Dust and weld spatter must stay out of a robot's elbow, which holds plugs, a motor and traces of grease; this part seals its rear lid. The lid is a flat 3 mm aluminium plate of 134 × 106 mm with 18 mm corners. It covers a window of 110 × 90 mm with 8 mm corners on the same centre, in a milled face. Four M4 screws pull the lid down, at ±61.5 mm sideways and ±30 mm in height from that centre. The window must stay wholly free for hands and plugs, nothing may show beyond the lid, and the seal has to survive repeated opening. We need 1,000 a year.

Both faces are flat and machined or rolled, so a thin flat seal is enough. It is 2 mm soft closed-cell NBR sponge, which stands grease, squeezed by a quarter to 1.5 mm. Solid sheet would be too hard for this lid, as the sums below show.

The band takes all the width there is: 12 mm at the sides and 8 mm at top and bottom. It ends flush with the lid outside and with the window inside. A narrower band would be harder to lay straight, and the screws need the 12 mm anyway. Their Ø4.5 holes leave 4.25 mm of rubber toward the window and 3.25 mm toward the edge. The holes also hold the gasket in place while the lid goes on.

A steel-rule die cuts outline, window and holes in one stroke, and at 1,000 a year such a simple die soon pays. The long top and bottom runs have no screw of their own, and the lid is not stiff enough to press solid rubber there. Solid NBR sheet of 1 mm needs at least 0.8 MPa for a squeeze of a fifth, or 6.4 N per mm of the 8 mm band; over the 123 mm between screws that would bow half the lid, 53 × 3 mm, by about 2.3 mm, against 0.2 mm of squeeze. So the middle of both runs would stay loose and let dust in. Solid rubber also keeps its volume: at 0.8 mm the 12 mm band would spread to 15 mm, past the lid and into the window.

The sponge presses back with only about 0.05 MPa. That bows the lid 0.14 mm of the 0.5 mm squeeze, and its cells take up the squeeze with little spread. The screws are tightened until the gasket is 1.5 mm thick, not to a torque. The sponge loads each with only about 50 N, so threadlocker must hold them there, and is renewed when the lid has been off. With the lid 1.5 mm off the face, its M4 × 12 screws still reach 7.5 mm into the housing.

CAD program (FreeCAD, mm):

```python
"""Elbow gasket."""

import FreeCAD as App
import Part
from FreeCAD import Vector

CLEARANCE = {3: 3.4, 4: 4.5, 5: 5.5, 6: 6.6, 8: 9, 10: 11, 12: 13.5, 16: 18}  # ISO 273 medium


def corners(x, y):
    return [(x, y), (-x, y), (-x, -y), (x, -y)]


GASKET = 2  # soft closed-cell NBR sponge, squeezed to 1.5
ELBOW_WINDOW, ELBOW_LID = (110, 90), (134, 106)
ELBOW_LID_TAPS = corners(61.5, 30)


def pad(length, width, radius, thickness):
    box = Part.makeBox(length, width, thickness, Vector(-length / 2, -width / 2, 0))
    upright = [e for e in box.Edges if e.BoundBox.ZLength > thickness / 2]
    return box.makeFillet(radius, upright)


shape = pad(*ELBOW_LID, 18, GASKET)
bolts = ELBOW_LID_TAPS
bolt = 4
window = pad(*ELBOW_WINDOW, 8, GASKET)

holes = [Part.makeCylinder(CLEARANCE[bolt] / 2, GASKET, Vector(x, y, 0)) for x, y in bolts]
plate = shape.cut([window] + holes)

result = plate
Part.show(result)
```
